- Lets the user shut off the air to the middle finger of a therapy glove with a quarter turn, and must stay where it is set.
- Datum: the tube's axis, where the valve's upright axis crosses it.
- Valve body: 11 mm across, rim at +7, underside at -5, bore 8.2 mm, with a 6.2 mm hole through its floor below -3.8. Two opposite rim notches, each 120.6° wide and centred square to the tube, reach down to +4.2.
- Rubber liner inside, from -2.8 to +2.8: free bore 5.7 mm, ports 2.5 mm. Its top end has four grooves at 90°, 45° off the tube.
- A loose cap under the body has a 4.4 mm hole, 0.9 long, then a recess 6.6 wide and 0.7 deep. It must be held there for good.
- Neighbouring levers sweep circles of 14 mm radius about centres some 20 mm away, with tops at +12.
- Nothing may rise above +25.
- Air from -60 to 100 kPa; finger torque about 0.05 N m.
- 30,000 a year.

To turn freely, the arms must pass above +12. Their underside is at +13, on a round column, and the crown ends at +18. At 28 mm long, the lever needs 0.05 / 0.014 = 3.6 N at its end.

Lever and plug are one acetal moulding, so the handle can't slip on the plug. Dry rubber clings to acetal, so the plug goes in with a film of silicone grease. The 6 mm plug stretches the 5.7 mm liner and seals round its ports. A 2.2 mm cross hole lies along the lever, so the lever shows whether air flows.

Two 30° lugs in the rim notches end the turn at 90°. Four small ribs click into the liner's grooves at both ends, and a step above the liner keeps it down.

Below, a hollow 4.2 mm stud passes the cap and is heat-staked into its recess, leaving 0.3 mm of end play. The plug is cored from above and the arms from below, which thins the sections. The hub's wall is still 3.2 mm, twice the arms' 1.5 mm, and may sink; before the mould is cut, the core must widen from 5.6 to 7.4 mm above +9, which brings that wall to 2.3 mm.

The part in CadQuery (millimetres):

```python
"""Tall valve lever, drawn with its stud already staked; staked = False gives the moulding, whose straight stud is 1.2 mm longer."""

import math
import cadquery as cq

AIR_BORE = 2.2
BARB_L = 8
DRAFT = 1
INNER_R = 0.5
VALVE_D = 11
VALVE_UP = 7
VALVE_DOWN = 5
VALVE_BORE = 8.2
VALVE_PLAY = 0.3
PLUG_D = 6
PLUG_CORE = 3.4
PLUG_WEB = 2.2
CAP_T = 1.6
STUD_D = 4.2
STUD_BORE = 2.4
STAKE_D = 6.2
STAKE_T = 0.7
LEVER_L, LEVER_W, LEVER_H, HUB_D, HUB_CORE, HUB_CROWN = 28, 4.4, 4.4, 12, 5.6, 0.6
LUG_ANGLE, LUG_H, VALVE_TURN = 30, 2.5, 90
TALL_RISE = 6  # the middle finger's lever swings over its neighbours
LINER_L = 5.6
LINER_BORE = 5.7
THRUST_D, THRUST_PLAY, DETENT_D, DETENT_H, DETENT_L = 7, 1, 1.2, 0.3, 0.9  # the plug's step, with room for the squeezed liner to lengthen, and the ribs under it
SLIM_DRAFT = 0.6


def turned(*profile):
    """A body of revolution about z, from corners (diameter, z); a third number rounds that corner."""
    points = [(d / 2, z) for d, z, *_ in profile]
    section = cq.Sketch().polygon(points + points[:1])
    for d, z, radius in (corner for corner in profile if len(corner) == 3):
        section = section.vertices(cq.selectors.NearestToPointSelector((d / 2, z, 0))).fillet(radius).reset()
    return cq.Workplane("XZ").placeSketch(section).revolve(360, (0, 0, 0), (0, 1, 0))


def grown(d, length, draft=SLIM_DRAFT):
    """A size at the far end of a drafted face."""
    return d + 2 * length * math.tan(math.radians(draft))


def post(d, tip, root, draft=SLIM_DRAFT):
    """A drafted boss or core pin along z, d across at its tip."""
    return turned((0, tip), (d, tip), (grown(d, abs(tip - root), draft), root), (0, root))


def rib(length, width, tip, root, draft=SLIM_DRAFT):
    """A drafted rib along z, length x width at its tip."""
    depth = abs(root - tip)
    return (
        cq.Workplane("XY", origin=(0, 0, tip))
        .rect(length, width)
        .workplane(offset=root - tip)
        .rect(grown(length, depth, draft), grown(width, depth, draft))
        .loft()
    )


def air_bore(inner, mouth):
    """Half of the plug's cross hole, drafted, narrowest at its inner end."""
    return turned((0, inner), (grown(AIR_BORE, -BARB_L / 2), inner), (grown(AIR_BORE, abs(mouth - inner) - BARB_L / 2), mouth), (0, mouth))


def sector(d, start, angle, low, high):
    corners = [(2 * d * math.cos(a), 2 * d * math.sin(a)) for a in (math.radians(start + angle * k / 2) for k in range(3))]
    wedge = cq.Workplane("XY", origin=(0, 0, low)).polyline([(0, 0), *corners]).close().extrude(high - low)
    return turned((0, low), (d, low), (d, high), (0, high)).intersect(wedge)


LUG_FROM = (VALVE_TURN - LUG_ANGLE) / 2


def drafted(d, low, high):
    """A round seat or plug that is d across at the tubes' level, and narrows downward."""
    return turned((0, low), (grown(d, low), low), (grown(d, high), high), (0, high))


def detents():
    """Four ribs on the plug, which click into grooves of the liner at both ends of the turn."""
    rib_on_plug = post(DETENT_D, LINER_L / 2 - DETENT_L, LINER_L / 2 + THRUST_PLAY).translate(((PLUG_D - DETENT_D) / 2 + DETENT_H, 0, 0))
    return [rib_on_plug.rotate((0, 0, 0), (0, 0, 1), angle + VALVE_TURN / 2) for angle in range(0, 360, VALVE_TURN)]


PLUG_FOOT = -VALVE_DOWN - VALVE_PLAY
STAKE_SPARE = STAKE_T * (STAKE_D ** 2 - STUD_D ** 2) / (STUD_D ** 2 - STUD_BORE ** 2)  # the length of stud that makes the head
rise = TALL_RISE
staked = True

foot, collar, under = PLUG_FOOT, VALVE_UP - LUG_H, VALVE_UP + rise
top, end = under + LEVER_H, foot - CAP_T - (0 if staked else STAKE_SPARE)

# the wings run into the hub through fillets, which touch the wing at wing_y and the hub at (hub_x, hub_y)
fillet_r = 3
half_w, hub_r = LEVER_W / 2, HUB_D / 2
wing_y = math.sqrt((hub_r + fillet_r) ** 2 - (half_w + fillet_r) ** 2)
hub_x = (half_w + fillet_r) * hub_r / (hub_r + fillet_r)
hub_y = wing_y * hub_r / (hub_r + fillet_r)
tip_y = LEVER_L / 2 - half_w
part = (
    cq.Workplane("XY", origin=(0, 0, under))
    .moveTo(hub_x, -hub_y)
    .threePointArc((hub_r, 0), (hub_x, hub_y))
    .radiusArc((half_w, wing_y), fillet_r)
    .lineTo(half_w, tip_y)
    .threePointArc((0, LEVER_L / 2), (-half_w, tip_y))
    .lineTo(-half_w, wing_y)
    .radiusArc((-hub_x, hub_y), fillet_r)
    .threePointArc((-hub_r, 0), (-hub_x, -hub_y))
    .radiusArc((-half_w, -wing_y), fillet_r)
    .lineTo(-half_w, -tip_y)
    .threePointArc((0, -LEVER_L / 2), (half_w, -tip_y))
    .lineTo(half_w, -wing_y)
    .radiusArc((hub_x, -hub_y), fillet_r)
    .close()
    .extrude(LEVER_H, taper=DRAFT)
    .faces(">Z")
    .edges()
    .fillet(0.8)
)
part = part.union(turned((0, top), (HUB_D - 2, top), (HUB_CORE + 1.4, top + HUB_CROWN, 2), (0, top + HUB_CROWN)))
plug = turned((0, end), (STUD_D, end), (STUD_D, foot), (LINER_BORE - 0.3, foot), (grown(PLUG_D, foot + 1), foot + 1), (grown(PLUG_D, collar), collar), (0, collar))
if staked:
    plug = plug.union(post(STAKE_D, end, end + STAKE_T, 0))
for body in (drafted(THRUST_D, LINER_L / 2 + THRUST_PLAY, collar), drafted(VALVE_BORE - VALVE_PLAY, collar, VALVE_UP), *detents()):
    plug = plug.union(body)
if rise:
    plug = plug.union(post(VALVE_D - 0.3, VALVE_UP, under))
for side in (0, 180):
    plug = plug.union(sector(VALVE_D - 0.3, side + LUG_FROM, LUG_ANGLE, collar, VALVE_UP))
part = part.union(plug)

part = part.cut(turned((0, PLUG_WEB), (PLUG_CORE - 0.2, PLUG_WEB, INNER_R), (PLUG_CORE, collar + 1), (HUB_CORE - 0.2, VALVE_UP), (HUB_CORE, top + HUB_CROWN), (0, top + HUB_CROWN)))
part = part.cut(turned((0, -PLUG_WEB), (STUD_BORE - 0.1, -PLUG_WEB, 0.3), (STUD_BORE, foot), (STUD_BORE, end), (0, end)))
for facing in (-90, 90):
    part = part.cut(air_bore(0, VALVE_D).rotate((0, 0, 0), (1, 0, 0), facing))
for side in (1, -1):
    part = part.cut(rib(1.4, (LEVER_L - HUB_D) / 2 - 1.5, top - 1.6, under, DRAFT).translate((0, side * (LEVER_L + HUB_D - 3) / 4, 0)))

result = part
```
